Once a servo motor's resolver has been turned to its zero, three small clamps hold its stator still, and later they must let it out without being taken off. The resolver is 52 mm across and stands 0.2 mm out of its seat; M3 threads for the clamps lie round it on a 61 mm circle, and there is free room out to 90 mm diameter. The holding load is small, the place is dry but warm, and the yearly need is 9,000.

A plain washer would hold the resolver, but its screw would have to come right out to free it. I cut a flat on one side of the washer instead.

The clamp is 14 mm across with its hole in the middle. From a screw 30.5 mm off the axis, its round side reaches in to 23.5 mm and laps the resolver's edge by 2.5 mm. Loosened and given half a turn, it shows its flat, 4.2 mm from the hole's centre. That edge lies 26.3 mm off the axis, 0.3 mm clear of the resolver, which then slides out.

The resolver stands 0.2 mm proud, so the clamp presses on it before it can touch the seat. The 2 mm sheet of 304 stainless steel is stiff enough for this and needs no plating. Nine thousand a year suit a small die that pierces the hole and then blanks the outline, with tumbling to take off the burr.

The model, in FreeCAD:

```python
"""Resolver clamp. Half a turn brings its flat to the resolver, which then comes out."""

import FreeCAD as App
import Part
from FreeCAD import Vector

CLEARANCE = {2.5: 2.9, 3: 3.4, 4: 4.5}
CLAMP_SCREW = 3
CLAMP_D, CLAMP_FLAT, CLAMP_T = 14, 4.2, 2

disc = Part.makeCylinder(CLAMP_D / 2, CLAMP_T)
clamp = disc.cut(Part.makeBox(CLAMP_D, CLAMP_D, CLAMP_T, Vector(CLAMP_FLAT, -CLAMP_D / 2, 0)))
corners = [e for e in clamp.Edges
           if abs(e.CenterOfMass.x - CLAMP_FLAT) < 1e-4 and abs(e.CenterOfMass.z - CLAMP_T / 2) < 1e-4]
clamp = clamp.makeFillet(1, corners)
clamp = clamp.cut(Part.makeCylinder(CLEARANCE[CLAMP_SCREW] / 2, CLAMP_T))

result = clamp
Part.show(result)
```
